We need the block that carries the pivot of a sprung drive wheel under a serving robot. Take the pivot axis as datum; it runs across the robot.
- Above: the flat underside of a 6 mm aluminium plate, 40 mm over the axis. You may place holes in it, but tools reach the block only from below and from the front.
- Each side: the cheeks of a swing arm, with flanged bushes for a ground pin 10 f7 × 100. The flanges are 84 mm apart.
- Behind: the arm's cross web starts 22 mm from the axis. The arm swings 5° each way.

The pin must not turn or creep in the block. At worst it loads the block with about 150 N. The block also sets the wheel's direction, to within 0.2°. It must come off with the drive for repair. Indoors, floor dust and mop water. 400 a year.

The load is small; what counts is one straight bore, square to the robot's travel. A piece of 30 × 50 aluminium flat bar, sawn to 83.2 mm, gives that without a casting or weldment, and leaves 0.4 mm to each bush flange.

One bore of 10 mm runs through the whole length, reamed in a single pass so that both bushes share one line. It is 40 mm below the top face and 9 mm from the rear face, which keeps the block clear of the arm's web. An M6 set screw from the front locks the pin.

Two 6.6 mm holes take M6 screws from below. They are set 13 mm ahead of the bore, so 4.7 mm of metal remains between them and the pin. Screws alone would leave the direction to their clearance. Two 5 mm dowel holes in the top, 60 mm apart, set it: 0.1 mm of play there turns the block by only 0.1°.

The part in CadQuery (millimetres):

```python
"""Pivot block. One reamed bore takes the pin for both bushes; two dowels set the wheel's direction."""

import math
import cadquery as cq

CLEAR = {3: 3.4, 4: 4.5, 5: 5.5, 6: 6.6, 8: 9}  # clearance holes, ISO 273 medium
PIVOT_D = 10
BLOCK, BLOCK_PIVOT, BLOCK_SCREWS, BLOCK_DOWELS = (83.2, 30, 50), (6, -15), [(22, -7), (-22, -7)], [(30, 6), (-30, 6)]  # about the block's middle
DOWEL_D = 5
DOWEL_SINK = 7


def tan(degrees):
    return math.tan(math.radians(degrees))


def drilled_hole(diameter, depth):
    """Along -z, with the drill's point."""
    return (
        cq.Workplane("XZ")
        .polyline([(0, 0), (diameter / 2, 0), (diameter / 2, -depth), (0, -depth - diameter / 2 * tan(31))])
        .close()
        .revolve(360, (0, 0), (0, 1))
    )


length, width, height = BLOCK
pivot = cq.Workplane("YZ", origin=(0, *BLOCK_PIVOT)).circle(PIVOT_D / 2).extrude(length / 2, both=True)
set_screw = cq.Workplane("XZ", origin=(0, *BLOCK_PIVOT)).circle(3).extrude(width)  # M6 set screw

block = (
    cq.Workplane("XY")
    .box(length, width, height)
    .faces(">Z")
    .workplane(origin=(0, 0, 0))
    .pushPoints(BLOCK_SCREWS)
    .hole(CLEAR[6])
    .cut(pivot)
    .cut(set_screw)
)
for x, y in BLOCK_DOWELS:
    block = block.cut(drilled_hole(DOWEL_D, DOWEL_SINK + 1).translate((x, y, height / 2)))

result = block
```
